- Turns the drive of a toy's level motor into an upright one, and passes it on. Two steps of 3:1 are wanted, one on each side of this part.
- Datum: the seat on which the part turns; heights go up from it.
- It runs on a fixed upright steel pin, 2 mm across.
- Input: an 8-tooth pinion, module 0.5, 5.3 mm over its tips. Its level axis is 8.7 mm up and crosses the pin's. The pinion covers 4 to 8.5 mm from the pin's axis.
- Output: a 30-tooth spur wheel, module 0.5, 10 mm away, between heights 0.3 and 2.7 mm. Its hub is 4.5 mm across.
- A boss in the lid ends at 7.9 mm.
- Input torque: 0.8 mN m running, 2.5 stalled. This part turns at about 2,300 to 3,100 rpm in grease.
- 100,000 a year.

A right-angle pair with crossing axes could use bevel gears, but then both gears must be set exactly along their shafts. A crown wheel lets the motor's pinion stay a plain spur gear that may slide a little. I mould the crown wheel and the output pinion as one piece in acetal.

From below: ten teeth for the 30-tooth wheel, up to 4.6 mm; a 1.3 mm disc, 13.9 mm across; then 24 crown teeth with a face 1 mm wide. The disc passes 1.9 mm over the spur wheel and 0.8 mm from its hub.

The motor's pinion presses the crown down, so the seat sets the depth of mesh. A hub up to 7.7 mm leaves 0.2 mm under the lid's boss. It doesn't hold the crown in mesh, which is the seat's work: a crown that rises goes deeper, and its teeth wedge between the pinion's after 0.11 mm (0.075 mm of play a flank / tan 34°, at their outer ends), before the hub meets the boss. That is harmless, for the running pinion presses it down with about 0.15 N (0.8 mN m / 2 mm x tan 20°), and the part weighs under 0.01 N, even with the toy upside down. At their inner ends the crown teeth are cut back by 0.1 mm a flank, because the crown's pitch is shorter there than the pinion's.

The 2.15 mm bore runs the full height against tilting.

The model, in CadQuery:

```python
"""Crown gear. Its axis is Z, and its seat, from which the brief's heights go up, lies on Z = 25.3."""

import math
import cadquery as cq

DRAFT = 1.0
MODULE, PRESSURE_ANGLE, BACKLASH = 0.5, 20, 0.1
PINION = 8
CROWN_TEETH = 24
CROWN_PINION = 10
SHIFT = {8: 0.4, 10: 0.3}  # by the number of teeth
CLOSE_D = 2.15
HUB_D = 4.4
CROWN_TOP, CROWN_ROOT, CROWN_DISC = 1.77, 2.8, 1.3
CROWN_RELIEF = 0.1  # off each flank at a tooth's inner end, where the wheel's pitch is shorter
MIDDLE_GEAR_Z = 25.6
HUB_TOP = 33
MOTOR_Z = 34


def tan(degrees):
    return math.tan(math.radians(degrees))


def turned(profile):
    """A solid of revolution about Z, from corners (radius, height)."""
    return cq.Workplane("XZ").polyline(profile).close().revolve(360, (0, 0, 0), (0, 1, 0))


def half_tooth(teeth, radius):
    """Half the angle that an involute tooth takes at that radius."""
    pressure = math.radians(PRESSURE_ANGLE)
    here = math.acos(min(MODULE * teeth / 2 * math.cos(pressure) / radius, 1))
    on_pitch = (math.pi / 2 + 2 * SHIFT[teeth] * math.tan(pressure) - BACKLASH / 2 / MODULE) / teeth
    return on_pitch + math.tan(pressure) - pressure - math.tan(here) + here


def tip_radius(teeth):
    return MODULE * (teeth / 2 + SHIFT[teeth] + 0.9)


def spur(teeth, low, high):
    """A spur gear's blank between two heights, with a tooth on +X."""
    root, tip = MODULE * (teeth / 2 + SHIFT[teeth] - 1.15), tip_radius(teeth)
    start = MODULE * teeth / 2 * math.cos(math.radians(PRESSURE_ANGLE))
    middle = (start + tip) / 2

    def flank(k, radius, side):
        angle = 2 * math.pi * k / teeth + side * half_tooth(teeth, radius)
        return radius * math.cos(angle), radius * math.sin(angle)

    outline = cq.Workplane("XY", origin=(0, 0, low)).moveTo(*flank(-1, root, 1))
    for k in range(teeth):
        outline = (
            outline.lineTo(*flank(k, root, -1))
            .lineTo(*flank(k, start, -1))
            .threePointArc(flank(k, middle, -1), flank(k, tip, -1))
            .lineTo(*flank(k, tip, 1))
            .threePointArc(flank(k, middle, 1), flank(k, start, 1))
            .lineTo(*flank(k, root, 1))
        )
    return outline.close().extrude(high - low)


def crown_tooth(teeth, pinion, face_w):
    """A crown wheel's tooth on +X, for a pinion whose axis crosses Z = MOTOR_Z above it."""
    pitch_r = MODULE * teeth / 2

    def tooth_section(radius):
        rolling = max(radius * pinion / teeth, MODULE * pinion / 2)
        lean = math.tan(math.acos(MODULE * pinion / 2 * math.cos(math.radians(PRESSURE_ANGLE)) / rolling))
        relief = 0.75 * BACKLASH if radius >= pitch_r else CROWN_RELIEF
        half = rolling * (math.pi / pinion - half_tooth(pinion, rolling)) - relief
        return cq.Wire.makePolygon(
            [(radius, way * (half + (depth - rolling) * lean), MOTOR_Z - depth)
             for way, depth in ((-1, CROWN_ROOT), (1, CROWN_ROOT), (1, CROWN_TOP), (-1, CROWN_TOP))],
            close=True,
        )

    sections = [tooth_section(r) for r in (pitch_r - 0.2, pitch_r, pitch_r + face_w - 0.2)]
    return cq.Workplane(obj=cq.Solid.makeLoft(sections, True))


def bore(low, high, d):
    """A hole for a shaft, with a lead-in at both ends."""
    return turned([(0, low), (d / 2 + 0.2, low), (d / 2, low + 0.25), (d / 2, high - 0.25), (d / 2 + 0.2, high), (0, high)])


CROWN_LOW = MIDDLE_GEAR_Z - 0.3  # the seat; Z = 0 is the ground on which the toy stands
FACE_W = 1

disc = MOTOR_Z - CROWN_ROOT
disc_r = MODULE * CROWN_TEETH / 2 + FACE_W - 0.05

# the disc and the drafted hub on it
gear = turned([
    (0, disc - CROWN_DISC),
    (disc_r, disc - CROWN_DISC),
    (disc_r, disc),
    (HUB_D / 2, disc),
    (HUB_D / 2 - (HUB_TOP - disc) * tan(DRAFT), HUB_TOP),
    (0, HUB_TOP),
])

# the crown's teeth; a gap lies on +X
tooth = crown_tooth(CROWN_TEETH, PINION, FACE_W)
for k in range(CROWN_TEETH):
    gear = gear.union(tooth.rotate((0, 0, 0), (0, 0, 1), (k + 0.5) * 360 / CROWN_TEETH))

gear = gear.union(spur(CROWN_PINION, CROWN_LOW, disc - CROWN_DISC))
result = gear.cut(bore(CROWN_LOW, HUB_TOP, CLOSE_D))
```
